Everything in a prosthetic hand stands on this plate, which also carries the worm drive that turns the thumb. Datum: wrist axis and wrist face (z = 0), x toward the thumb, y to the back of the hand.

- Wrist: 45 mm flange below; M3 screws from below at (±7, 12), (0, -14); 6 mm lead hole at (-7, -6.5).
- Frame above: M3 countersunk screws at (-12.5, 13.5), (0.5, 13.5), (0.75, -8).
- Worm: 9.5 x 7.4 mm, along x at y = 3, z = 6, middle at x = 17, put in from below. Bushes 5 x 2 mm with 0.5 mm flanges that bear out to 5.8 mm.
- Gearhead, 10 mm across, on the same line from x = -15.5 to -2.5; its gear case, 11.6 wide, beyond, held by an M2 screw from above at (-17.5, -5.7). A 6 mm coupling, from x = 0.2 to 7.2, joins gearhead and worm.
- Thumb wheel: 19.1 x 4 mm, centre (17, -9.6, 8.2), leaning back 10°, on a 7 mm bush below it. Between them lies its clutch, with 12.5 mm springs and a nut that ends 4.5 mm below the wheel's middle; the bush's flange is 1 mm thick.
- Wheel guard above: 1.4 mm pegs at (7.5, -16.3), (26.5, -16.3).
- Switch holder above: 2 mm countersunk screw from below at (-12, -12.4).
- Palm cover: round the front as far as x = 4.6, its inside 20.7 mm or more from the wrist axis.
- Loads: 33 Nm bending between frame and wrist; 194 N worm thrust.
- 300 a year.

The frame's bending passes through this plate to the wrist, and bores in two directions must line up within running fits. That calls for 7075-T6, milled and anodised.

The plate is 6 mm thick. That gives the wrist's M3 screws 5 mm of thread, and brings its top level with the worm's axis. A housing rises from there to z = 10 and holds both bushes in one straight 5 mm bore. On the gearhead's side its wall is 2 mm thick; 194 N on the ring of metal under a bush flange, from 5 to 5.8 mm, is 29 MPa.

The gearhead reaches down to z = 1 and its case lower still. A floor there would be too thin to mill, so their 11.7 mm slot goes right through, and so does the worm's pit. The wrist flange closes both.

A 20 mm recess, a 13 mm well and the bush's seat are bored along the leaning axis. The slots have 1.6 mm corners, which a 3 mm cutter leaves.

The part in CadQuery (millimetres):

```python
"""Base plate."""

import math
import cadquery as cq

THUMB_X, THUMB_LEAN = 17, 10  # the axis that the thumb turns about
MODULE = 0.7
WHEEL_TEETH = 25
WORM_D = 9.5
WORM_L = 7.4
WORM_PITCH_D = WORM_D - 2 * MODULE
CENTRES = (WORM_PITCH_D + MODULE * WHEEL_TEETH) / 2
BUSH_D = 5
BUSH_L = 2
BUSH_FLANGE_T = 0.5
LIMB_IN = WORM_L / 2 + 0.05 + BUSH_FLANGE_T  # 0.1 of end play
LIMB_OUT = LIMB_IN + BUSH_L
BASE_T, BASE_R, BASE_FRONT_R, LOBE_R = 6, 22.4, 20.3, 13
TURN_Y, TURN_Z = 3, 6  # the axis of the thumb's turning worm
HOUSING_Y, HOUSING_TOP, RECESS_D = (-1, 9.5), 10, 20
WORM_PIT_W = WORM_D + 0.7  # the turning worm comes up at the back of its pit, and then goes forward into the wheel's throat
POST_Y = 13.5
FRAME_SCREWS = ((-12.5, POST_Y), (0.5, POST_Y), (0.75, -8))
SPIGOT_SHOULDER = -4.6
THRUST_D = 7
THRUST_T = 1
RECESS_Z, WELL_D, WELL_Z = -3, 13, SPIGOT_SHOULDER - THRUST_T
GUARD_R, GUARD_PEGS = (10.6, 12.6), (215, 325)
SEAM = 0.2
PALM_EDGE = (4.6, 1.5)
SWITCH_ANGLE = 226
SWITCH_R = 21.3
SWITCH_SCREW_IN = 4
CASE_X = -15.5
CASE_W = 11.6
EAR_SCREW = (8.7, 2)
GEARHEAD_L = 13
WRIST_SCREWS = ((-7, 12), (7, 12), (0, -14))
WRIST_LEADS = (-7, -6.5)
WRIST_LEADS_D = 6
TURN_AXIS = cq.Location((THUMB_X, TURN_Y, TURN_Z), (1, 0, 0), -THUMB_LEAN) * cq.Location((0, -CENTRES, 0))  # in the hand


def polar(r, degrees):
    return r * math.cos(math.radians(degrees)), r * math.sin(math.radians(degrees))


def both(width, middle=0):
    return middle - width / 2, middle + width / 2


def block(xs, ys, zs):
    """A box over a span of each axis."""
    size = [high - low for low, high in (xs, ys, zs)]
    return cq.Workplane("XY").box(*size, centered=False).translate((xs[0], ys[0], zs[0]))


WHEEL_CENTRE = TURN_AXIS.toTuple()[0][:2]
GUARD_HOLES = [tuple(c + p for c, p in zip(WHEEL_CENTRE, polar(sum(GUARD_R) / 2, a))) for a in GUARD_PEGS]
EAR_HOLE = (CASE_X - EAR_SCREW[1], TURN_Y - EAR_SCREW[0])
SWITCH_HOLE = polar(SWITCH_R - SWITCH_SCREW_IN, SWITCH_ANGLE)

edge, front = THUMB_X + LOBE_R, WHEEL_CENTRE[1] - LOBE_R
slot = both(CASE_W + 0.1, TURN_Y)

lobe = (
    block((PALM_EDGE[0] + SEAM, edge), (front, HOUSING_Y[1]), (0, BASE_T))
    .edges("<X and <Y").fillet(0.5)
    .edges(">X and <Y").fillet(LOBE_R)
    .edges(">X and >Y").fillet(2)
)
plate = (
    cq.Workplane("XY")
    .circle(BASE_R)
    .extrude(BASE_T)
    .cut(block(both(60), (-30, TURN_Y), (0, BASE_T)))
    .union(cq.Workplane("XY").circle(BASE_FRONT_R).extrude(BASE_T))
    .union(lobe)
    # relief for the palm cover's corner
    .pushPoints([(PALM_EDGE[0] + SEAM - 1.4, 0.5 - BASE_FRONT_R)])
    .circle(3 / 2)
    .extrude(BASE_T, combine="cut")
)

# worm housing, and the beds of the coupling and the gearhead
housing = block((THUMB_X - LIMB_OUT, edge), HOUSING_Y, (BASE_T, HOUSING_TOP)).edges(">X and >Y").fillet(2)
worm_pit = block(both(2 * LIMB_IN, THUMB_X), both(WORM_PIT_W, TURN_Y), (0, HOUSING_TOP)).edges("|Z").fillet(1.6)
bush_bore = (
    cq.Workplane("YZ", origin=(THUMB_X - LIMB_OUT, TURN_Y, TURN_Z))
    .circle(BUSH_D / 2)
    .extrude(LOBE_R + LIMB_OUT)
)
coupling_bed = block((-5, THUMB_X - LIMB_OUT), both(8.4, TURN_Y), (2, BASE_T)).edges("|Z").fillet(1.6)
gearhead_bed = block((-30, CASE_X + GEARHEAD_L + 1.5), slot, (0, BASE_T)).edges("|Z").fillet(1.6)
plate = plate.union(housing).cut(worm_pit).cut(bush_bore).cut(coupling_bed).cut(gearhead_bed)

# the thumb wheel's recess, the well for the clutch's nut, and the bush
recess = (
    cq.Workplane("XZ")
    .polyline([
        (0, 10),
        (RECESS_D / 2, 10),
        (RECESS_D / 2, RECESS_Z),
        (WELL_D / 2, RECESS_Z),
        (WELL_D / 2, WELL_Z),
        (THRUST_D / 2 + 0.3, WELL_Z),
        (THRUST_D / 2, WELL_Z - 0.3),
        (THRUST_D / 2, -12),
        (0, -12),
    ])
    .close()
    .revolve(360, (0, 0), (0, 1))
)
plate = plate.cut(cq.Workplane(obj=recess.val().moved(TURN_AXIS)))

plate = (
    plate.copyWorkplane(cq.Workplane("XY"))
    .pushPoints(WRIST_SCREWS).circle(3 / 2).extrude(BASE_T, combine="cut")  # M3
    .pushPoints([EAR_HOLE]).circle(2 / 2).extrude(BASE_T, combine="cut")  # M2
    .pushPoints([WRIST_LEADS]).circle(WRIST_LEADS_D / 2).extrude(BASE_T, combine="cut")
    .pushPoints(GUARD_HOLES).circle(1.5 / 2).extrude(BASE_T, combine="cut")
)

# countersunk from below; the plane YX looks down, and takes (y, x)
plate = (
    plate.copyWorkplane(cq.Workplane("YX"))
    .pushPoints([(y, x) for x, y in FRAME_SCREWS])
    .cskHole(3.2, 6.72, 90)
    .pushPoints([SWITCH_HOLE[::-1]])
    .cskHole(2.2, 4, 90)
)

result = plate
```
